- Half of a split rim for a crawler's pneumatic 3.00-4 tyre. Four wheels a crawler, so 1,200 halves a year.
- Datum: the wheel's middle plane, where the halves meet.
- Tyre: bead seat 100 mm, 50 mm across both beads; inner tube with a bent valve that needs a 10 mm hole, 14 mm from the middle plane.
- Hub: 44.97 mm diameter, its end 4 mm inboard of the middle plane, with four M5 threads on a 17 mm radius. An M6 screw on the axis holds the wheel to its axle.
- The wheel must come off the hub with the tyre still inflated.
- Load: 57 N m if the wheel wedges; about 60 N of weight. Sewage and grit.

One shape serves as inner and outer half, so the shop turns a single part from 6061-T6 and paints it, with the 45 mm recess masked: 0.05 mm of paint on its wall would take 0.1 mm off the diameter, and the hub has only 0.03 mm of play there.

The web is 5 mm thick with a 45 mm recess 1 mm deep. On the inner half the recess drops over the hub and centres the wheel; on the outer half it lies under the screw heads.

There are two rings of four 5.5 mm holes. Those at 17 mm radius go to the hub, where 57 N m is 57 / (4 × 0.017) = 840 N a screw. Those at 34 mm hold the halves together by themselves, so the tyre stays shut when the hub's screws are out. Undone with air in the tyre, they let the halves fly apart, and their heads look just like those of the hub's screws. So, after painting, a laser cuts a warning through the paint of each half, where it can't peel off: "Outer screws: let the air out first". In three lines of 3 mm letters it takes 30 × 14 mm of the web, between two of these screws and across from the valve's hole, as the valve's stem would hide it on the near side.

The bead seat is 100 mm on a 4 mm wall, ending in a 124 mm flange that keeps the bead on. A 3 mm radius where wall meets web eases the load and leaves less dirt behind. The valve's hole goes straight through the wall; in the half without the valve it stays empty and must be covered under the tube.

The model, in build123d:

```python
"""Rim half."""

import math
from functools import cache
from build123d import *

CLEAR = {1.6: 1.8, 2: 2.4, 2.5: 2.9, 3: 3.4, 4: 4.5, 5: 5.5, 6: 6.6, 8: 9}
BEAD_D, BEAD_W, RIM_D, RIM_WALL, RIM_WEB = 100, 50, 124, 4, 5  # 4 inch split rim
VALVE_AT = 14
VALVE_HOLE = 10
RIM_BOLT_R = 34  # the rim's halves have bolts of their own, with the nuts toward the hull
HUB_D = 45
HUB_BOLT_R = 17
X = Vector(1, 0, 0)
Y = Vector(0, 1, 0)


def facing(at, way, x=None):
    """The place at a point whose z axis points along way."""
    return Location(Plane(origin=at, z_dir=way, x_dir=x or (Y if abs(Vector(way).X) > 0.9 else X)))


def polar(r, degrees):
    return r * math.cos(math.radians(degrees)), r * math.sin(math.radians(degrees))


def circle_of(r, count, start=0):
    return [polar(r, start + 360 * k / count) for k in range(count)]


def lathe_section(*points):
    """Half section through (diameter, z) points; a third number rounds that corner."""
    with BuildSketch(Plane.XZ) as section:
        Polygon(*[(p[0] / 2, p[1]) for p in points], align=None)
        for d, z, radius in (p for p in points if len(p) == 3):
            fillet(section.vertices().sort_by_distance((d / 2, z, 0))[0], radius)
    return section.sketch


def cut_round(*points):
    """Cuts a stepped hole through (diameter, depth) points at each current location."""
    tool = Solid.revolve(Face(Wire.make_polygon([(d / 2, 0, -z) for d, z in [(0, points[0][1]), *points, (0, points[-1][1])][: None if points[-1][0] else -1]])), 360, Axis.Z)
    add(tool, mode=Mode.SUBTRACT)


def hole(d, depth):
    cut_round((d, 0), (d, depth))


@cache
def make_rim_half():
    edge, inside = BEAD_W / 2 + RIM_WALL, BEAD_D - 2 * RIM_WALL
    with BuildPart() as rim:
        revolve(lathe_section((CLEAR[6], 0), (BEAD_D - 2, 0), (BEAD_D, 1), (BEAD_D, BEAD_W / 2), (RIM_D - 1, BEAD_W / 2), (RIM_D, BEAD_W / 2 + 0.5), (RIM_D, edge, 2), (inside, edge, 4), (inside, RIM_WEB, 3), (HUB_D, RIM_WEB), (HUB_D, RIM_WEB - 1), (CLEAR[6], RIM_WEB - 1)), Axis.Z)
        with Locations(*[(x, y, RIM_WEB - 1) for x, y in circle_of(HUB_BOLT_R, 4, 45)]):
            hole(CLEAR[5], RIM_WEB)
        with Locations(*[(x, y, RIM_WEB) for x, y in circle_of(RIM_BOLT_R, 4, 45)]):  # the warning about these is lasered through the paint, on the -x side
            hole(CLEAR[5], RIM_WEB)
        with Locations(facing((BEAD_D / 2, 0, VALVE_AT), X)):
            hole(VALVE_HOLE, 2 * RIM_WALL)
    return rim.part


result = make_rim_half()
```
